- Top bar of the frame that clamps a glove box window on its gasket.
- Datum: the window's middle, on the steel seat. The frame is 1120 x 520 mm outside; two side bars join this one at its ends.
- Eight M8 studs stand 240 above the middle, evenly spaced from 540 left to 540 right. Spacers on them, 30 mm high, stop the frame.
- The pane's clamped rim ends 231 above the middle, and its face is 30 mm above the seat. Inside 217 the pane is thicker and must stay clear.
- The 6 mm gasket reaches out to the frame's outer edge.
- Load: squeezed gasket and 50 mbar overpressure push the rim outward with an estimated 7 N/mm.
- The lamp hood, about 4 kg, is held by four M3 screws in the top edge, 150 and 450 either side of the middle, 16 above the seat.
- 150 a year.

Tightened nuts tend to tip a flat bar, since the pane supports only its inner edge. An angle cures that: its 30 mm leg reaches down at the outer edge and sinks 1 mm into the gasket, while the 40 mm flange lands on the spacers and the pane's rim.

The bar is 304 angle, 40 x 30 x 5 mm, painted. That is not a standard rolled size, so it is sawn from 40 x 40 x 5 stock and one leg is cut down to 30. The flange overlaps the rim by 11 mm and stops 3 mm short of the pane's thick part. At 7 N/mm, with at most 20 mm from rim to stud line, it bends to 7 x 20 / (5² / 6) = 34 MPa on average.

Both ends are mitred at 45 degrees to meet the side bars, 1120 mm over the points. The eight stud holes are 10 mm. The two end holes fall exactly on the mitres, so the frame is drilled after it is welded. Four M3 holes are tapped through the leg for the hood.

CAD program (CadQuery, mm):

```python
"""Frame top.

The x axis is the bar's outer edge, on the face under the nuts; y runs toward the pane and z down toward the seat.
The window's middle, on the seat, is at y = 260, z = 35.
"""

import cadquery as cq

LENGTH = 1120
FRAME_H = 520
FRAME_RIM = 40
SPACER_L = 30
FRAME_LEG, FRAME_T = 30, 5  # angle; its leg stands on the gasket's margin, so that it does not tilt
FRAME_D = SPACER_L + FRAME_T
STUD_COLUMNS = 8
STUD_ROWS = 5
STUD_HOLE = 10
STUDS = [((LENGTH - FRAME_RIM) * (i / (STUD_COLUMNS - 1) - 0.5), (FRAME_H - FRAME_RIM) * (j / (STUD_ROWS - 1) - 0.5))
         for i in range(STUD_COLUMNS) for j in range(STUD_ROWS) if i in (0, STUD_COLUMNS - 1) or j in (0, STUD_ROWS - 1)]
HOOD_SCREW_X = (-450, -150, 150, 450)
HOOD_SCREW_Z = 16
HOOD_SCREW_M = 3
STUD_X, STUD_Y = [sorted({stud[i] for stud in STUDS}) for i in (0, 1)]
FRAME_BARS = {"top": (LENGTH, STUD_X, HOOD_SCREW_X), "bottom": (LENGTH, STUD_X, ()), "side": (FRAME_H, STUD_Y, ())}
kind = "top"

length, studs, screws = FRAME_BARS[kind]
mitred = (
    cq.Workplane("XY")
    .polyline([
        (-length / 2, 0),
        (length / 2, 0),
        (length / 2 - FRAME_RIM, FRAME_RIM),
        (-length / 2 + FRAME_RIM, FRAME_RIM),
    ])
    .close()
    .extrude(FRAME_LEG)
)
bar = (
    cq.Workplane("YZ")
    .polyline([
        (0, 0),
        (FRAME_RIM, 0),
        (FRAME_RIM, FRAME_T),
        (FRAME_T, FRAME_T),
        (FRAME_T, FRAME_LEG),
        (0, FRAME_LEG),
    ])
    .close()
    .extrude(length, both=True)
    .intersect(mitred)
)
for x in studs:
    bar = bar.cut(
        cq.Workplane("XY").center(x, FRAME_RIM / 2).circle(STUD_HOLE / 2).extrude(1.5 * FRAME_T, both=True)
    )
for x in screws:
    bar = bar.cut(
        cq.Workplane("XZ")
        .center(x, FRAME_D - HOOD_SCREW_Z)
        .circle(HOOD_SCREW_M / 2)
        .extrude(1.5 * FRAME_T, both=True)
    )

result = bar
```
